The two muscle sensors of a prosthetic arm meet on a small circuit board, and one cable goes on from there to the hand. This part holds the board and protects it, together with a separate lid.

- Board: 25 × 19 × 1 mm, with two 2.2 mm holes on its cross axis, 13.5 mm apart.
- Lid: closes the top with four M2 screws on a 35 × 17 mm rectangle. Two pillars under it press on the board round its holes, 3.5 mm below the rim.
- Two flat three-core cables leave side by side at one end, 5.6 mm between centres. A four-wire cable leaves at the other. They are laid in from above, already plugged in.
- It lies first on a test bench and later in a socket near the skin: no sharp edges below.
- Handling loads only.
- 150 a year.

Nothing here is heavily loaded, and 150 a year would not repay an injection mould, so the case is laser-sintered in PA12 and painted.

It measures 41 × 23 × 7.5 mm with 1.5 mm walls. The length comes from the board plus a screw post at each corner. The posts are 5.8 mm across, enough wall round a heat-set M2 insert, and they clear the board's ends by about 2 mm.

Two bosses hold the board 3 mm above the underside. A 2 mm peg on each enters the board's hole and ends just below its upper face, so the lid's pillars clamp the board and not the peg. No board screws are needed.

The cable mouths are open at the top, 11.2 mm wide for the two flat cables and 6 mm for the single one, so that plugged cables drop in. The lower edges are chamfered by 0.5 mm and the upright corners rounded to 2.5 mm.

The part in OpenSCAD (millimetres):

```openscad
// Box case.

$fn = 96;
eps = 0.01;

INSERT_D = 3;
BOARD_BOSS_D = 5;
BOX = [41, 23, 7.5];
BOX_WALL = 1.5;
BOX_R = 2.5;
BOX_SCREWS = [35, 17];
BOX_POST_D = 5.8;
BOX_BOARD_Z = 3;
BOX_BOARD_T = 1;
BOX_BOARD_SCREWS = 13.5;
BOX_PORTS = [11.2, 6];  // cable mouths at the electrodes' and the hand's end
BOX_CHAMFER = 0.5;

BOX_CORNERS = [for (i = [-1, 1], j = [-1, 1]) [i * BOX_SCREWS[0] / 2, j * BOX_SCREWS[1] / 2]];
BOX_PEGS = [for (j = [-1, 1]) [0, j * BOX_BOARD_SCREWS / 2]];

length = BOX[0];
width = BOX[1];
height = BOX[2];

module block(u0, u1, v0, v1, radius) {
    offset(r = radius)
        translate([u0 + radius, v0 + radius])
            square([u1 - u0 - 2 * radius, v1 - v0 - 2 * radius]);
}

module centred(width, length, radius) {
    block(-width / 2, width / 2, -length / 2, length / 2, radius);
}

module discs(d, centres) {
    for (centre = centres)
        translate(centre) circle(d = d);
}

// Rounded block with a chamfered bottom edge
module body() {
    hull()
        for (i = [-1, 1], j = [-1, 1])
            translate([i * (length / 2 - BOX_R), j * (width / 2 - BOX_R), 0]) {
                cylinder(h = BOX_CHAMFER, r1 = BOX_R - BOX_CHAMFER, r2 = BOX_R);
                translate([0, 0, BOX_CHAMFER])
                    cylinder(h = height - BOX_CHAMFER, r = BOX_R);
            }
}

// Everything open above the floor: the room around the posts and the insert holes
module cavity() {
    translate([0, 0, BOX_WALL])
        linear_extrude(height) {
            difference() {
                centred(length - 2 * BOX_WALL, width - 2 * BOX_WALL, BOX_R - BOX_WALL);
                discs(BOX_POST_D, BOX_CORNERS);
            }
            discs(INSERT_D, BOX_CORNERS);
        }
}

module ports() {
    for (k = [0, 1]) {
        end = [-1, 1][k];
        port = BOX_PORTS[k];
        translate([end * (length - BOX_WALL) / 2, 0, 0])
            rotate([90, 0, 90])
                linear_extrude(BOX_WALL + 2 * eps, center = true)
                    block(-port / 2, port / 2, BOX_BOARD_Z + BOX_BOARD_T, 2 * height, 1);
    }
}

module pegs() {
    translate([0, 0, BOX_WALL - eps])
        linear_extrude(BOX_BOARD_Z - BOX_WALL + eps)
            discs(BOARD_BOSS_D, BOX_PEGS);
    translate([0, 0, BOX_BOARD_Z - eps])
        linear_extrude(BOX_BOARD_T - 0.1 + eps)
            discs(2, BOX_PEGS);
}

union() {
    difference() {
        body();
        cavity();
        ports();
    }
    pegs();
}
```
